Each track frame of a 240 kg robot hangs on four steel tubes that stand out from the hull. This part ends such a tube and takes the frame's bolts.

Datum: the tube's middle.
- The tube is 30 mm wide, 100 mm high, with 3 mm walls, of weldable steel.
- The frame lies flat against the other face. Its two M8 bolts pass 15 mm below and 23 mm above the datum, and reach 12 mm beyond the frame.
- The frame's upper edge is 45 mm above the datum. Only at the foremost tube does it run higher, and there a lock nut on the frame, 13 mm across flats, sits 67 mm above the datum.
- In a bump 2.4 kN acts upward on an outer wheel, 63 mm outside the frame's near face.
- All four faces and eight bolts on a side must line up, although the hull distorts as it is built.

It sits in mud and spray. Make 80 a year.

Bolts that come from outside need a thread here, because a nut inside the closed tube couldn't be reached. A thick end plate holds it: 12 mm of mild steel takes the full 12 mm of M8 that the bolts offer.

The load is mild for that. 2.4 kN at 63 mm is a moment of 151 N m, which pulls the frame's lower end outward; about the frame's upper edge the lower bolt, 60 mm away, would carry 151 / 0.06 = 2.5 kN even alone.

The plate is sawn from 30 mm flat bar, as wide as the tube. Its 110 mm length leaves 5 mm above and below the tube for a fillet weld, and its top stays 4.5 mm under the corners of the frame's lock nut. The flush seams at the sides are welded too, to keep mud and spray out of the tube.

Welding pulls the tubes a little out of place. So a jig holds the four faces in one plane during welding, and the two holes are drilled and tapped afterwards, from one template for the whole side. Any gap still left behind the frame is shimmed, not pulled shut with the bolts.

CAD program (FreeCAD, mm):

```python
"""Outrigger pad. Y points up from the tube's middle; z runs from the tube's end toward the frame."""

import FreeCAD as App
import Part
from FreeCAD import Vector

IDLER = (-362, 250)
OUTRIGGER_PAD = (30, 110, 12)
OUTRIGGER_Z = 205
SEAT_BOLT_Z = 190
JACK_BOLT = 22
Z = Vector(0, 0, 1)

MOUNTS_Z = (SEAT_BOLT_Z, IDLER[1] - JACK_BOLT)
OUTRIGGER_THREADS = [
    Part.makeCylinder(8 / 2, OUTRIGGER_PAD[2], Vector(0, z - OUTRIGGER_Z, OUTRIGGER_PAD[2]), -Z)
    for z in MOUNTS_Z
]

pad = Part.makeBox(*OUTRIGGER_PAD, Vector(-OUTRIGGER_PAD[0] / 2, -OUTRIGGER_PAD[1] / 2, 0))
pad = pad.cut(OUTRIGGER_THREADS)

result = pad
Part.show(result)
```
